This case holds a three-plunger water pump's drive, oil inside, spray outside. Datum shaft centre: x to the head, y along the shaft, z up (mm). Bearings 90 x 23 lie at y ±88 to ±111; covers bolt to y ±113, four M8 on a 110 circle, at 45°. The crankshaft, 88.5 across its throws, enters endwise. 40 mm crossheads at y 0, ±53 run x 66 to 156, pressing 1.33 kN up or down. Rod seals 42 x 7 start at x 180; seal retainers bear at x 191. The head pulls 13.5 kN on x 252 (M12 at y ±96, z ±22.5; 6 mm dowels at y ±101). Rear cover, x -68: M8 at (±103.5, ±41), (±35, ±72.5). Rails: 125 apart, M12 at x -25, 175, z -95. On top: M36 x 1.5 filler, x 166; G1/8 oilers, x 240. Drip pan: M5 at (209, ±84, -26). Side plug: R3/8 at (160, -89.3, -18), entering along y. Yearly: 3,000.

The crankshaft enters endwise, so the case can be one piece with no joint through the bearing seats. At 3,000 a year I die cast it in A380 with four slides, then machine and paint it. Walls are 5 mm with draft.

The crossheads press up or down, so each runs between an upper and a lower shoe, bored to 40 mm. Four ribs, 3 to 5.4 mm thick, stand between the cylinders and carry the shoes' load into roof and floor. The slot between the shoes lets oil and air past.

The head's 13.5 kN goes round two bends where the case flares out to the M12 screws, so the wall there is about 8.5 mm. Pads inside carry the bearings over their full width. Two cross walls beside each rail bolt take its clamp.

Ahead of the rod seals the case is open below, so leaked water drops into the pan. Two notches at each bearing cover let it be pried off.

The part in build123d (millimetres):

```python
"""Crankcase."""

from functools import cache
from math import cos, radians, sin, sqrt, tan
from build123d import *

AXIS_H = 160
AHEAD, BACK, UP, DOWN = Rot(Y=90), Rot(Y=-90), Rot(), Rot(X=180)
SIDE = {-1: Rot(X=90), 1: Rot(X=-90)}
PITCH = 53
CYLINDERS = (-PITCH, 0, PITCH)
GRIP = 0.03
SKIN = 0.4
LEAD_IN = 1
M5, M8, M12 = (5, 0.8, 4.2), (8, 1.25, 6.8), (12, 1.75, 10.2)
M36_FINE = (36, 1.5, 34.5)  # six turns hold the filler cap
G1_8, RP3_8 = (9.728, 0.907, 8.8), (16.662, 1.337, 15)  # ISO 228 oiler holes, ISO 7 side plug
M12_CLEAR = 13
BEARING_OD = 90
BEARING_W = 23
BEARING_Y = 88
BEARING_BORE = BEARING_OD - 0.01
BEARING_LEAD = 0.6
BEARING_PAD_R = 51
CROSSHEAD_D = 40
CASE_BACK, CASE_FRONT, BULKHEAD, WALL, CORNER = -68, 252, 191, 5, 9
CROWN_R, CROWN_X, CROWN_Z = 1900, -90, 72
FLANK_Y, FLANK_SLOPE = 98, 0.08
FLARE_X, NOSE_CORNER, NOSE_Y, NOSE_BOTTOM = 181, (200, 102), 108, (-45, -36)
BOSS_D, BOSS_Y, BOLT_CIRCLE, BOLT_THREAD, BOLT_HOLE, PRY_ANGLE = 130, 113, 110, 15, 17, 55
COVER_BOLTS = [(BOLT_CIRCLE / 2 * cos(radians(a)), BOLT_CIRCLE / 2 * sin(radians(a))) for a in (45, 135, 225, 315)]
COVER_GROOVE = (96, 2.5, 1.55)  # middle diameter, width and depth for an O-ring 94 x 2
REAR_BOLTS = [(s * y, t * z) for y, z in ((103.5, 41), (35, 72.5)) for s in (-1, 1) for t in (-1, 1)]
REAR_BOSS_D, REAR_BOSS_L = 15, 45
REAR_THREAD, REAR_CORE, RIB_R = 14, 38, 10
GUIDE_START = 72
GUIDE_OD = 49
GUIDE_GAP = 19
OIL_SEAL_D = 42
OIL_SEAL_X = 180
GUIDE_RIB, GUIDE_RIB_R = (3, 5.4), 1.5  # thickness at the rear edge and at the bulkhead, and root radius
FEET, FOOT_L, FOOT_Y, SOLE, FOOT_HOLE_Z = (-25, 175), 32, 62.5, -110, -95
NOSE_WALL = 8.5  # where the flare carries the head's pull round two bends
FOOT_WEBS = (7.5, 12)  # two cross walls beside each rail bolt carry its clamp
FILLER_X, FILLER_D, FILLER_Z = 166, 47, 67
OILER_X, OILER_D, OILER_Z = 240, 18, 49
SIDE_PLUG, SIDE_BOSS_D, SIDE_THREAD = (160, -89.3, -18), 25, 13
LABEL_X, LABEL_SIZE, NUMBER_X, NUMBER_SIZE = 82, (62, 88), 0, (11, 56)
HEAD_SCREWS, HEAD_THREAD = [(y, z) for y in (-96, 96) for z in (-22.5, 22.5)], 24
DOWELS = [(-101, 0), (101, 0)]
DOWEL_D = 6
DOWEL_IN = 10
PAN_SCREWS, PAN_Z, PAN_THREAD = [(209, -84), (209, 84)], -26, 11
RAIL_L = 320
RAIL_H = 80
GROOVE_W = 4.15
FLANGE_SPOT_D = 48
NECK_SEAT = 38.5


def outline(corners):
    """A polygon; a third number rounds that corner."""
    with BuildSketch() as sketch:
        with BuildLine():
            Polyline([c[:2] for c in corners], close=True)
        make_face()
        for x, y, r in (c for c in corners if len(c) == 3):
            fillet(vertices().sort_by_distance((x, y, 0))[0], r)
    return sketch.sketch


def turned(corners):
    """A solid of revolution about z, from corners (diameter, z)."""
    with BuildPart() as part:
        with BuildSketch(Plane.XZ):
            add(outline([(d / 2, *rest) for d, *rest in corners]))
        revolve(axis=Axis.Z)
    return part.part


def ring(bore, outer, z0, z1):
    return turned([(bore, z0), (outer, z0), (outer, z1), (bore, z1)])


def drafted(d, z0, z1, angle=1):
    """A boss or core that is d across at z0 and narrows toward z1."""
    return turned([(0, z0), (d, z0), (d - 2 * abs(z1 - z0) * tan(radians(angle)), z1), (0, z1)])


def plane(like, *origin):
    return Plane(origin, like.x_dir, like.z_dir)


def tapered(sketch, on, amount, angle):
    """A sketch drawn off a plane with draft; a negative amount goes the other way."""
    with BuildPart() as part:
        with BuildSketch():
            add(sketch)
        extrude(amount=abs(amount), taper=angle)
        if amount < 0:
            mirror(about=Plane.XY, mode=Mode.REPLACE)
    return on.location * part.part


def point(d):
    return d / 2 * tan(radians(20))


def drilled(d, depth):
    return turned([(0, 0), (d, 0), (d, -depth), (0, -depth - point(d))])


def bored(d, depth):
    return ring(0, d, -depth, 0)


def seal_bore(d, depth, lead=LEAD_IN):
    """A bore that a seal or a fit enters, with its lead-in."""
    return turned([(0, lead), (d + 4 * lead * tan(radians(30)), lead), (d, -lead), (d, -depth), (0, -depth)])


def tapped(thread, depth):
    d, pitch, core = thread
    return bored(d, depth) + drilled(core, depth + 2 * pitch)


def at(way, *points):
    return Locations(*[Pos(*p) * way for p in points])


def cut(tool, way, *points):
    with at(way, *points):
        add(tool, mode=Mode.SUBTRACT)


def crown(x):
    """Height of the crankcase's top."""
    return CROWN_Z - CROWN_R + sqrt(CROWN_R**2 - (x - CROWN_X) ** 2)


def flank(x):
    """Half width of the crankcase."""
    return FLANK_Y - FLANK_SLOPE * x


def mirrored(half):
    return [*[(x, -y, *r) for x, y, *r in half], *reversed(half)]


def lens(inset, back=CASE_BACK - 10, front=CASE_FRONT + 10):
    """The crankcase's side profile, run right across."""
    with BuildPart() as part:
        with BuildSketch(Plane.XZ):
            with Locations((CROWN_X, CROWN_Z - CROWN_R)):
                Circle(CROWN_R - inset)
            with Locations((CROWN_X, CROWN_R - CROWN_Z)):
                Circle(CROWN_R - inset, mode=Mode.INTERSECT)
            add(outline(mirrored([(back, 100), (front, 100)])), mode=Mode.INTERSECT)
        extrude(amount=BOSS_Y + 10, both=True)
    return part.part


def case_plan(inset=0):
    back, (x, y) = CASE_BACK - SKIN, NOSE_CORNER
    return [(back, flank(back) - inset), (FLARE_X + inset / 2, flank(FLARE_X) - inset, 8), (x + inset / 2, y - inset, 14), (CASE_FRONT + SKIN, NOSE_Y - inset)]


def hull(plan, inset):
    """Side profile and plan together, with the four long edges rounded."""
    with BuildPart() as part:
        with BuildSketch():
            add(outline(mirrored(plan)))
        extrude(amount=100, both=True)
        add(lens(inset), mode=Mode.INTERSECT)
        fillet([e for e in edges() if abs(e.center().Y) > 50 and abs(e.center().Z) > 20], CORNER - inset / 2)
    return part.part


def label_pads():
    """The raised oval for the label and the strip for the serial number."""
    with BuildPart() as pads:
        with BuildSketch(Plane.XY.offset(50)):
            with Locations((LABEL_X, 0)):
                Ellipse(LABEL_SIZE[0] / 2, LABEL_SIZE[1] / 2)
            with Locations((NUMBER_X, 0)):
                RectangleRounded(*NUMBER_SIZE, 2)
        extrude(amount=40)
        add(lens(-1.4), mode=Mode.INTERSECT)
        with BuildPart(mode=Mode.SUBTRACT):
            with BuildSketch(Plane.XY.offset(50)):
                with Locations((LABEL_X, 0)):
                    Ellipse(LABEL_SIZE[0] / 2 - 3, LABEL_SIZE[1] / 2 - 3)
            extrude(amount=40)
            add(lens(-0.6), mode=Mode.SUBTRACT)
    return pads.part


def skirt():
    """The walled box under the crankcase that ends in its two feet."""
    (rear, front), (inner, outer), half = FEET, FOOT_WEBS, FOOT_L / 2
    with BuildPart() as part:
        with BuildSketch(Plane.XY.offset(SOLE)):
            add(outline(mirrored([(rear - half, FOOT_Y + SKIN, 2), (BULKHEAD + 4, FOOT_Y + SKIN)])))
        extrude(amount=65, taper=-1)
        with BuildSketch(Plane.XY.offset(SOLE)):
            for a, b in ((rear - FOOT_L, rear - outer), (rear - inner, rear + inner), (rear + outer, front - outer), (front - inner, front + inner), (front + outer, front + FOOT_L)):
                with Locations(((a + b) / 2, 0)):
                    RectangleRounded(b - a, 2 * (FOOT_Y - WALL), 2)
        extrude(amount=66, taper=1, mode=Mode.SUBTRACT)
        with BuildSketch(plane(Plane.XZ, 0, 0, SOLE)):
            with Locations(((rear + front) / 2, 0)):
                Trapezoid(front - rear - FOOT_L - 2, 8, 70, align=(Align.CENTER, Align.MIN))
        extrude(amount=FOOT_Y + 5, both=True, mode=Mode.SUBTRACT)
        with BuildSketch(plane(Plane.YZ, 0, 0, SOLE)):
            Trapezoid(80, 5, 70, align=(Align.CENTER, Align.MIN))
        extrude(amount=CASE_FRONT, both=True, mode=Mode.SUBTRACT)
    return part.part


def hood_room():
    """The drip chamber ahead of the bulkhead, open to the front and below"""
    with BuildPart() as room:
        with BuildSketch(Plane.XY.offset(NOSE_BOTTOM[0] - 1)):
            add(outline(mirrored([(186, 86.5 - NOSE_WALL), (203.5, 102.5 - NOSE_WALL, 8), (221, 105.2 - NOSE_WALL, 2), (221, 85, 2), (260, 85)])))
        extrude(amount=100, taper=0.7)
        add(lens(WALL) + Pos(0, 0, -30) * lens(WALL), mode=Mode.INTERSECT)
        with Locations(*PAN_SCREWS):
            add(drafted(10.2, 45, PAN_Z, 0.55), mode=Mode.SUBTRACT)
        with BuildSketch(Plane.XZ):
            Polygon((186, -120), (260, -120), (260, NOSE_BOTTOM[1] + 1), (186, NOSE_BOTTOM[0]), align=None)
        extrude(amount=BOSS_Y, both=True)
        with BuildSketch(Plane.XZ):
            Polygon((BULKHEAD - 1, -120), (270, -120), (270, 60), (BULKHEAD + 1, 60), align=None)
        extrude(amount=BOSS_Y + 1, both=True, mode=Mode.INTERSECT)
    return room.part


def bearing_boss():
    with BuildPart() as boss:
        add(turned([(0, 84), (158, 84), (158, 89), (BOSS_D + 1, 91.5, 12), (BOSS_D, BOSS_Y + SKIN), (0, BOSS_Y + SKIN)]))
        add(SIDE[1] * lens(1, CASE_BACK - SKIN), mode=Mode.INTERSECT)
    return boss.part


@cache
def case_outside():
    with BuildPart() as case:
        add(hull(case_plan(), 0))
        add(skirt())
        add(hood_room(), mode=Mode.SUBTRACT)
        for side in SIDE:
            with at(SIDE[side], (0, 0, 0)):
                add(bearing_boss())
            with BuildSketch(Plane.YZ.offset(60)):  # side rib
                with Locations((side * (flank(60) - 1), 0)):
                    add(outline(mirrored([(0, 4), (side * 6, 2.2, 2)])))
            extrude(amount=FLARE_X - 52, dir=(1, -side * FLANK_SLOPE, 0))
        for y, z in REAR_BOLTS:  # screw bosses
            length = REAR_BOSS_L if abs(z) > abs(y) else REAR_THREAD + 8
            add(Pos(CASE_BACK - SKIN, y, z) * AHEAD * turned([(0, 0), (REAR_BOSS_D, 0), (REAR_BOSS_D - 1, length, 6.5), (0, length + 0.5)]))
        with Locations((FILLER_X, 0)):
            add(drafted(FILLER_D + 1, crown(FILLER_X) - 8, FILLER_Z + SKIN, 1.5))
        with Locations(*[(OILER_X, y) for y in CYLINDERS]):
            add(drafted(OILER_D, crown(OILER_X) - 3, OILER_Z, 2))
        with BuildSketch(Plane.XY.offset(OILER_Z - 2)):  # ramps behind the oiler bosses
            with Locations(*[(OILER_X - 9, y) for y in CYLINDERS]):
                Rectangle(18, OILER_D - 3)
        extrude(amount=-5, taper=-8)
        add(label_pads())
        with BuildSketch(plane(Plane.XZ, *SIDE_PLUG)):  # the side plug's boss hangs from the rib
            r, top = SIDE_BOSS_D / 2, -SIDE_PLUG[2] - 1
            add(outline([(-r, -r, r - 0.5), (r, -r, r - 3), (r, top, 2), (-r, top, 2)]))
        extrude(amount=-8, taper=-2)
    return case.part


@cache
def case_room():
    """The oil room. Screw ribs stand in it, and the upper and lower shoes that guide the crossheads"""
    back, front = CASE_BACK - 5, BULKHEAD + 1 - WALL
    with BuildPart() as room:
        add(hull([(back, flank(back) - WALL), (front, flank(front) - WALL)], WALL))
        with BuildSketch(Plane.YZ.offset(back)):
            with Locations(*REAR_BOLTS, *[(y, z) for y, _ in REAR_BOLTS[:4:2] for _, z in COVER_BOLTS[1:3]]):  # the side ribs also back the cover bolts' holes
                RegularPolygon(RIB_R - 0.4, 8, major_radius=False, rotation=22.5)
        extrude(amount=160, taper=-0.7, mode=Mode.SUBTRACT)
        seat = outline(mirrored([(-BEARING_PAD_R, BEARING_PAD_R - 1, BEARING_PAD_R - 4), (2 * BEARING_PAD_R, BEARING_PAD_R + 1)]))
        for way in SIDE.values():  # pads carry the bearings over their whole width, and run out forward into the walls
            add(way * Pos(0, 0, BEARING_Y + 1.3) * Rot(Y=0.55) * tapered(seat, Plane.XY, BEARING_W, -5), mode=Mode.SUBTRACT)
        with BuildPart(mode=Mode.SUBTRACT):
            with at(AHEAD, *[(0, y, 0) for y in CYLINDERS]):
                add(drafted(GUIDE_OD, GUIDE_START, BULKHEAD, -0.6))
            with BuildSketch(Plane.XZ):
                add(outline(mirrored([(GUIDE_START, GUIDE_GAP / 2 + 3.4), (BULKHEAD, GUIDE_GAP / 2 + 4.6)])))
            extrude(amount=BOSS_Y, both=True)
            with BuildSketch():  # ribs between the cylinders carry the shoes' side load into floor and roof
                with GridLocations(0, PITCH, 1, 2):
                    add(outline(mirrored([(GUIDE_START, GUIDE_RIB[0] / 2), (BULKHEAD, GUIDE_RIB[1] / 2)])))
            extrude(amount=CROWN_Z, both=True)
            with BuildSketch(Plane.XZ):
                add(outline(mirrored([(GUIDE_START, GUIDE_GAP / 2), (BULKHEAD, GUIDE_GAP / 2 - 1.15)])))
            extrude(amount=BOSS_Y, both=True, mode=Mode.SUBTRACT)
            with at(AHEAD, *[(OIL_SEAL_X, y, 0) for y in CYLINDERS]):
                add(drafted(OIL_SEAL_D + 5, -3, BULKHEAD - OIL_SEAL_X, -5))
        guides = edges().filter_by_position(Axis.X, GUIDE_START + WALL, front - WALL)
        fillet([e for e in guides if e.length > GUIDE_OD and abs(abs(e.center().Y) - PITCH / 2) < GUIDE_RIB[1] / 2], GUIDE_RIB_R)
        with at(AHEAD, *[(0, y, 0) for y in CYLINDERS]):
            add(drafted(CROSSHEAD_D - 0.6, GUIDE_START, OIL_SEAL_X + SKIN, 0.6))
        with at(AHEAD, *[(CASE_BACK, y, z) for y, z in REAR_BOLTS if abs(z) > abs(y)]):
            add(drafted(M8[2] - 0.4, -5, REAR_CORE, 0.6))
        with at(AHEAD, *[(CASE_BACK, y, z) for y, z in REAR_BOLTS if abs(z) < abs(y)]):
            add(drafted(M8[2] - 0.4, -5, REAR_THREAD + 4))
    return room.part


def side_cores(side):
    """Bearing bore, bolt holes, the pockets that thin the boss, and two notches to pry the cover off."""
    mouth = Plane.XY.offset(BOSS_Y + 1)
    with BuildPart() as cores:
        with BuildSketch(mouth):
            Circle(BOSS_D / 2 - 3.8)
            Circle(BEARING_OD / 2 + 5.8, mode=Mode.SUBTRACT)
            with Locations(*COVER_BOLTS):
                Circle(7, mode=Mode.SUBTRACT)
            fillet(vertices().filter_by(lambda v: min(abs(v.X), abs(v.Y)) > 20), 1.5)
        extrude(amount=-25, taper=1.5)
        with BuildSketch(Plane.XZ):
            Polygon((-80, 0), (80, 0), (80, flank(80) - 1), (-80, flank(-80) - 1), align=None)
        extrude(amount=80, both=True, mode=Mode.SUBTRACT)
        add(drafted(BEARING_OD - 0.6, BOSS_Y + 1, 82, 1))
        with Locations(*COVER_BOLTS):
            add(drafted(M8[2] - 0.5, BOSS_Y + 1, BOSS_Y - BOLT_HOLE))
        with BuildSketch(mouth):
            with PolarLocations(BOSS_D / 2 + 2, 2, -side * PRY_ANGLE):
                RectangleRounded(8, 16, 1)
        extrude(amount=-6, taper=3)
    return SIDE[side] * cores.part


def plug_core():
    return Pos(SIDE_PLUG) * SIDE[-1] * drafted(RP3_8[2] - 0.4, 1, -15)


def front_cores():
    """Seats of the oil seals, screw and dowel holes, and the pockets round the screw bosses"""
    mouth, depth = Plane.YZ.offset(CASE_FRONT + 1), HEAD_THREAD + 3.5
    with BuildSketch() as pockets:
        with Locations((-92, -6), (92, -6)):
            Rectangle(19, 86)
        with Locations(*HEAD_SCREWS):
            Circle(9.3, mode=Mode.SUBTRACT)
        with Locations(*DOWELS):
            Circle(5.3, mode=Mode.SUBTRACT)
        fillet(vertices(), 1.2)
    with BuildPart() as cores:
        add(tapered(pockets.sketch, mouth, -depth, 1))
        with at(AHEAD, *[(0, y, 0) for y in CYLINDERS]):
            add(drafted(OIL_SEAL_D - 1, OIL_SEAL_X + SKIN, CASE_FRONT + 1, -1))
        with at(AHEAD, *[(CASE_FRONT, y, z) for y, z in HEAD_SCREWS]):
            add(drafted(M12[2] - 0.4, 1, -depth))
        with at(AHEAD, *[(CASE_FRONT, y, z) for y, z in DOWELS]):
            add(drafted(DOWEL_D - 1, 1, 2 - depth))
    return cores.part


def top_cores():
    with BuildPart() as cores:
        with Locations((FILLER_X, 0)):
            add(drafted(M36_FINE[2] - 0.6, FILLER_Z + 2, 42, 1.5))
        with Locations(*[(OILER_X, y) for y in CYLINDERS]):
            add(drafted(G1_8[2] - 0.4, OILER_Z + 1, 34, 1.5))
    return cores.part


def cast_crankcase():
    with BuildPart() as case:
        add(case_outside())
        for core in (case_room(), side_cores(-1), side_cores(1), plug_core(), front_cores(), top_cores()):
            add(core, mode=Mode.SUBTRACT)
    return case.part


with BuildPart() as case:
    add(cast_crankcase())
    with Locations(((CASE_BACK + CASE_FRONT) / 2, 0, 0)):  # the four joint faces
        Box(CASE_FRONT - CASE_BACK, 2 * BOSS_Y, 300, mode=Mode.INTERSECT)
    cut(tapped(M8, REAR_THREAD), BACK, *[(CASE_BACK, y, z) for y, z in REAR_BOLTS])
    cut(ring(0, FLANGE_SPOT_D, 0, 2) + seal_bore(OIL_SEAL_D, BULKHEAD - OIL_SEAL_X) + bored(CROSSHEAD_D, BULKHEAD - GUIDE_START + 1), AHEAD, *[(BULKHEAD, y, 0) for y in CYLINDERS])
    cut(tapped(M12, HEAD_THREAD), AHEAD, *[(CASE_FRONT, y, z) for y, z in HEAD_SCREWS])
    cut(drilled(DOWEL_D - GRIP, DOWEL_IN + 2), AHEAD, *[(CASE_FRONT, y, z) for y, z in DOWELS])
    groove_d, groove_w, groove_depth = COVER_GROOVE
    for side, way in SIDE.items():
        cut(seal_bore(BEARING_BORE, 32, BEARING_LEAD) + ring(groove_d - groove_w, groove_d + groove_w, -groove_depth, 0), way, (0, side * BOSS_Y, 0))
        cut(bored(M8[0], BOLT_THREAD) + bored(M8[2], BOLT_HOLE), way, *[(x, side * BOSS_Y, z) for x, z in COVER_BOLTS])
        with Locations((sum(FEET) / 2, side * (FOOT_Y + 5), RAIL_H - AXIS_H - 20)):  # the rail's seat
            Box(RAIL_L, 10, 40, mode=Mode.SUBTRACT)
    cut(bored(M12_CLEAR, 2 * FOOT_Y), SIDE[1], *[(x, FOOT_Y, FOOT_HOLE_Z) for x in FEET])
    cut(tapped(RP3_8, SIDE_THREAD), SIDE[-1], SIDE_PLUG)
    cut(ring(0, FILLER_D + 2, 0, 1) + seal_bore(NECK_SEAT, GROOVE_W) + bored(M36_FINE[0], 24), UP, (FILLER_X, 0, FILLER_Z))
    cut(bored(G1_8[0], 17), UP, *[(OILER_X, y, OILER_Z) for y in CYLINDERS])
    cut(tapped(M5, PAN_THREAD), DOWN, *[(x, y, PAN_Z) for x, y in PAN_SCREWS])

result = case.part
```
